On the outside of a conveyor's wall, a short toothed belt runs from a motor to a shaft 96 mm further along and 23 mm lower. It needs a guard that also carries the motor. All positions count from the motor's axis, along and up. The pulleys measure 26 mm over their flanges and reach from 0.5 to 19 mm off the wall. The motor's plate takes M5 screws at +45, +20 and -35 up; a cover takes M4 at +71 and +111, +20 up; a lamp bracket takes M5 at -63 and -43, +6 up. The motor's plate slides along the wall, up to 1.5 mm back to tension the belt and 4.5 mm forward to slip it on. The belt pulls with up to 110 N. The wall spans +32 to -43 in height, and there is room from -170 to +325 along it. We build 40 a year, for indoor use.

Carrying a motor, a cover and a lamp takes real threads at several places, so I mill the guard from solid 6061 rather than fold a box and add nuts. It is then anodised.

The block is 20 mm thick. The pulleys end 19 mm from the wall, so plate and cover pass them with 1 mm to spare. One slanted window, 31 mm high with round ends, surrounds both pulleys and leaves 2.5 mm round their flanges, or 1 mm behind the motor's pulley with its plate fully back. It goes right through, and the belt can be slipped on from the front while the plate stands forward. Plate and cover leave a 6 mm slit between them, or 7.5 mm with the plate fully back, and the belt runs 9 mm behind the guard's front, within a fingertip's reach. The cover must start 5 mm nearer the motor, which leaves a slit of 2.5 mm at most; it is off anyway while the plate stands forward.

The block is 73 mm high, just within the wall, and 470 mm long. Four M5 screws hold it, with their heads sunk below the front face. The M5 threads are 13 mm deep, ample for a 110 N pull. A 32 mm hole and a 60 x 12 mm slot also pass through it.

The part in FreeCAD (millimetres):

```python
"""Belt guard. Surrounds the motor's belt; the motor's plate and a cover close its window, but for a 6 mm slit between them in which the plate slides.

Its back lies on x = 0; y runs along the wall and z up, and the motor's axis is at y = 235, z = -32.
"""

import math
import FreeCAD as App
import Part
from FreeCAD import Vector

PITCH = {3: 0.5, 4: 0.7, 5: 0.8, 6: 1, 8: 1.25, 10: 1.5}  # ISO 261 coarse
CLEAR = {3: 3.4, 4: 4.5, 5: 5.5, 6: 6.6, 8: 9, 10: 11}  # ISO 273 medium
COUNTERBORE = {3: 6.5, 4: 8, 5: 10, 6: 11, 8: 15}  # DIN 974


def grid(xs, ys, zs):
    """Every spot that the given coordinates make."""
    xs, ys, zs = (v if isinstance(v, (list, tuple)) else [v] for v in (xs, ys, zs))
    return [(x, y, z) for x in xs for y in ys for z in zs]


WALL_HALF = 550
PULLEY_Z = -55
BELT_MOTOR_Y, BELT_MOTOR_Z, BELT_CENTRES = 235, -32, 99
PULLEY_Y = BELT_MOTOR_Y + math.sqrt(BELT_CENTRES ** 2 - (BELT_MOTOR_Z - PULLEY_Z) ** 2)
GUARD_Y, GUARD_Z, GUARD_T = (80, WALL_HALF), (-74, -1), 20
GUARD_SCREWS = grid(GUARD_T, (160, 465), (-22, -62))
GUARD_WINDOW = 31  # a belt passes over a pulley's flange in it
MOTOR_PLATE_SCREWS = grid(GUARD_T, 280, (-12, -67))
COVER_SCREWS = grid(GUARD_T, (306, 346), -12)
GUARD_HOLE, GUARD_SLOT = (110, -24), (405, -24)
LAMP_SCREW_Y = (172, 192)
LAMP_POST_Z = -26


def bore(spots, d, depth):
    """Cylinders that go down along -x from the spots."""
    return [Part.makeCylinder(d / 2, depth, Vector(*spot), Vector(-1, 0, 0)) for spot in spots]


def tapped(spots, size, depth):
    """A blind thread, drilled three pitches deeper."""
    return bore(spots, size, depth) + bore(spots, size - PITCH[size], depth + 3 * PITCH[size])


def counterbored(spots, size, depth, grip):
    """A cap screw's hole that leaves the length grip under the head."""
    return bore(spots, CLEAR[size], depth) + bore(spots, COUNTERBORE[size], depth - grip)


def slot(start, end, width):
    """A slot through the guard, between the (y, z) centres of its round ends."""
    a, b = Vector(0, *start), Vector(0, *end)
    along = (b - a).normalize() * (width / 2)
    side = Vector(1, 0, 0).cross(along)
    wire = Part.Wire([
        Part.LineSegment(a + side, b + side).toShape(),
        Part.Arc(b + side, b + along, b - side).toShape(),
        Part.LineSegment(b - side, a - side).toShape(),
        Part.Arc(a - side, a - along, a + side).toShape(),
    ])
    return Part.Face(wire).extrude(Vector(GUARD_T, 0, 0))


guard = Part.makeBox(GUARD_T, GUARD_Y[1] - GUARD_Y[0], GUARD_Z[1] - GUARD_Z[0], Vector(0, GUARD_Y[0], GUARD_Z[0]))
guard = guard.cut(slot((BELT_MOTOR_Y, BELT_MOTOR_Z), (PULLEY_Y, PULLEY_Z), GUARD_WINDOW))
cuts = counterbored(GUARD_SCREWS, 5, GUARD_T, 12)
cuts += tapped(MOTOR_PLATE_SCREWS + grid(GUARD_T, LAMP_SCREW_Y, LAMP_POST_Z), 5, 13)
cuts += tapped(COVER_SCREWS, 4, 10)
cuts += bore([(GUARD_T, *GUARD_HOLE)], 32, GUARD_T)
for tool in cuts:
    guard = guard.cut(tool)
y, z = GUARD_SLOT
half = (60 - 12) / 2
guard = guard.cut(slot((y - half, z), (y + half, z), 12))

result = guard.removeSplitter()
Part.show(result)
```
